A robot's connector box hangs on the rear of its cast base, and this piece forms the box's front and both sides. Measured from the centre of the casting's upright face, M8 threads lie at ±106 mm across and ±52 mm up, an M6 earth thread at 106 mm to one side, and an M50 cable gland 11 mm below centre. The casting's feet begin 131 mm to each side and slant outward at 45° until they stand 40 mm behind that face. The box's back panel is 482 mm wide, with its inner face 265.7 mm behind the casting's. The floor's top lies 86.7 mm below centre and the roof's underside 89 mm above. Floor cables tug at the box, and the hall is dusty and wiped wet. 1,000 a year.

Wet wiping decides the material: stainless 304, bare, 2.28 mm thick. One laser-cut strip 175.7 mm high makes all three walls, so the only seams are those to floor, roof and back, which are welded.

A square front as wide as the back panel would run into the casting's feet. I keep the front 250 mm wide, just enough for the screws, and let the walls run outward at 45° to the full width. That takes four bends of 45°, with an inner radius of one sheet thickness. They are folded from the ends inward.

The front has four 9 mm holes for the M8 screws, a 6.6 mm hole for the earth screw, and a 50.4 mm hole for the gland. The outer holes stay about 13 mm from the nearest bend, so folding does not pull them oval.

The part in FreeCAD (millimetres):

```python
"""Box wall. The origin lies on the robot's upright turning axis, level with the undersides of the base's feet, with x forward and z up; the centre of the casting's upright face is at (-322, 0, 101)."""

import math

import FreeCAD as App
import Part
from FreeCAD import Vector

CLEAR = {3: 3.2, 4: 4.5, 5: 5.5, 6: 6.6, 8: 9, 10: 11, 12: 13.5, 16: 17.5, 20: 24, 24: 30}
BASE_RIM = 12
BASE_TOP = 190
BOX_T = 2.28
BOX_FRONT = -322
BOX_BACK = -590
BOX_HALF = 240
BOX_NECK = 125
BOX_WINDOW_Z = 90
BOX_GRID = (104, 212)
GLAND_D = 50

# Screw places on the upright face, as (y, z)
BOX_MID_Z = (BASE_RIM + BASE_TOP) / 2
BOX_SCREWS = [(y, BOX_MID_Z + z) for z in (-BOX_GRID[0] / 2, BOX_GRID[0] / 2) for y in (-BOX_GRID[1] / 2, BOX_GRID[1] / 2)]
EARTH_SCREW = (-BOX_GRID[1] / 2, BOX_MID_Z)
BOX_LOW, BOX_H = BASE_RIM + BOX_T, BASE_TOP - BASE_RIM - BOX_T
BOX_SIDE = [(BOX_BACK + BOX_T, BOX_HALF), (BOX_FRONT - BOX_T / 2 - BOX_HALF + BOX_NECK, BOX_HALF), (BOX_FRONT - BOX_T / 2, BOX_NECK)]


def block(out, radius):
    """The block inside the sheet's middle line moved outwards by out, with rounded bends."""
    mitre = out * math.tan(math.radians(22.5))
    (x0, y0), (x1, y1), (x2, y2) = BOX_SIDE
    side = [(x0, y0 + out), (x1 + mitre, y1 + out), (x2 + out, y2 + mitre)]
    line = side + [(x, -y) for x, y in reversed(side)]
    points = [Vector(x, y, BOX_LOW) for x, y in line + line[:1]]
    solid = Part.Face(Part.makePolygon(points)).extrude(Vector(0, 0, BOX_H))
    bends = [e for e in solid.Edges if e.BoundBox.ZLength > BOX_H / 2 and e.CenterOfMass.x > x0 + 1]
    return solid.makeFillet(radius, bends)


def box_openings():
    openings = [(0, BOX_WINDOW_Z, GLAND_D / 2 + 0.2)]
    openings += [(y, z, CLEAR[8] / 2) for y, z in BOX_SCREWS]
    openings.append((*EARTH_SCREW, CLEAR[6] / 2))
    return [Part.makeCylinder(r, 4 * BOX_T, Vector(BOX_FRONT - 2 * BOX_T, y, z), Vector(1, 0, 0)) for y, z, r in openings]


# A folded sheet; the inner radius is one thickness
wall = block(BOX_T / 2, 2 * BOX_T).cut(block(-BOX_T / 2, BOX_T))
wall = wall.cut(box_openings())

result = wall
Part.show(result)
```
